This is the hand nut that locks a plug-in arm to a drone's hull; 1,800 a year.

Take the face where arm and hull meet as zero, outward positive. The hull side has a male M45 x 1.5 thread from -6.5 to 0. The arm side has a flange, 43 mm across and 4 mm thick, from 0 to +4, and behind it a painted tube of 40 mm. Inward of its thread the hull is relieved to 42.8 mm as far as -9, where a shoulder of 46.9 mm begins. On the tube, the heads of four screws stand 1.65 mm high and begin at +26.15. The nut stays captive on the tube behind the flange and pulls the flange against the hull. A pilot inside the joint takes the arm's bending, so the nut only has to hold the faces together.

Crews tighten it by hand, with wet gloves, many times a season. It must not shake loose at 32 to 47 Hz, and it must not seize.

Grip, a captive lip and a thread that neither seizes nor loosens: that is a turned ring. I use 6061 tube and hard-coat it, since bare aluminium threads gall; grease goes on at assembly.

The ring is 51 mm across and 26 mm long, enough for a gloved hand. It lies from -8 to +18 and slides back 8 mm to leave the thread, which brings it within 0.15 mm of the screw heads, so it can't be longer toward the arm. Its mouth is threaded for 9 mm, which covers the hull's 6.5 mm thread. Behind that, a lip bored to 40.5 mm slides on the tube and catches the 43 mm flange.

Between thread and lip is a relief, 45.7 mm across and 3 mm wide. It holds a greased O-ring of 1.5 mm cord in a gap of 1.35 mm over the flange. The tenth of squeeze gives a drag of about 0.2 N m against vibration.

Twenty-four flutes, 0.8 mm deep, are plunged on the mill from the arm's end. Inside, the ring is hollowed to 47 mm for 6 mm of its length to save weight. A 4 mm chamfer finishes the end toward the arm.

The model, in CadQuery:

```python
"""Collar. z = 0 at the threaded mouth, which lies at -8 from the face where arm and hull meet; z points outward, along the arm."""

import cadquery as cq

LEAD_IN = 0.5
STUB_END = 309
THREAD_D = 45
THREAD_L = 10
FLANGE_T = 4
COLLAR_D, COLLAR_L, COLLAR_X, COLLAR_BORE, COLLAR_CHAMFER, RELIEF_D, RELIEF_W = 51, 26, 311, 40.5, 4, 45.7, 3
HOLLOW_D, HOLLOW_Z = 47, (15, 21)
FLUTES, FLUTE_D, FLUTE_DEPTH, FLUTE_START = 24, 6, 0.8, 5
JOINT_X = STUB_END + THREAD_L
ARM_START = JOINT_X + FLANGE_T
COLLAR_LIP = ARM_START - COLLAR_X
FLUTE_CIRCLE = COLLAR_D - 2 * FLUTE_DEPTH + FLUTE_D


def half_section(*points):
    """A turned piece's half section as (r, z)."""
    return cq.Workplane("XZ").polyline(points).close()


outer, thread, relief, bore, c = COLLAR_D / 2, THREAD_D / 2, RELIEF_D / 2, COLLAR_BORE / 2, LEAD_IN
collar = half_section(
    (thread, 0), (outer - c, 0), (outer, c), (outer, COLLAR_L - COLLAR_CHAMFER), (outer - COLLAR_CHAMFER, COLLAR_L), (bore, COLLAR_L), (bore, HOLLOW_Z[1]),
    (HOLLOW_D / 2, HOLLOW_Z[1]), (HOLLOW_D / 2, HOLLOW_Z[0]), (bore, HOLLOW_Z[0]), (bore, COLLAR_LIP),
    (relief, COLLAR_LIP), (relief, COLLAR_LIP - RELIEF_W), (thread, COLLAR_LIP - RELIEF_W),
).revolve(360, (0, 0), (0, 1))
flutes = (
    cq.Workplane("XY", origin=(0, 0, FLUTE_START))
    .polarArray(FLUTE_CIRCLE / 2, 0, 360, FLUTES)
    .circle(FLUTE_D / 2)
    .extrude(COLLAR_L)
)

result = collar.cut(flutes)
```
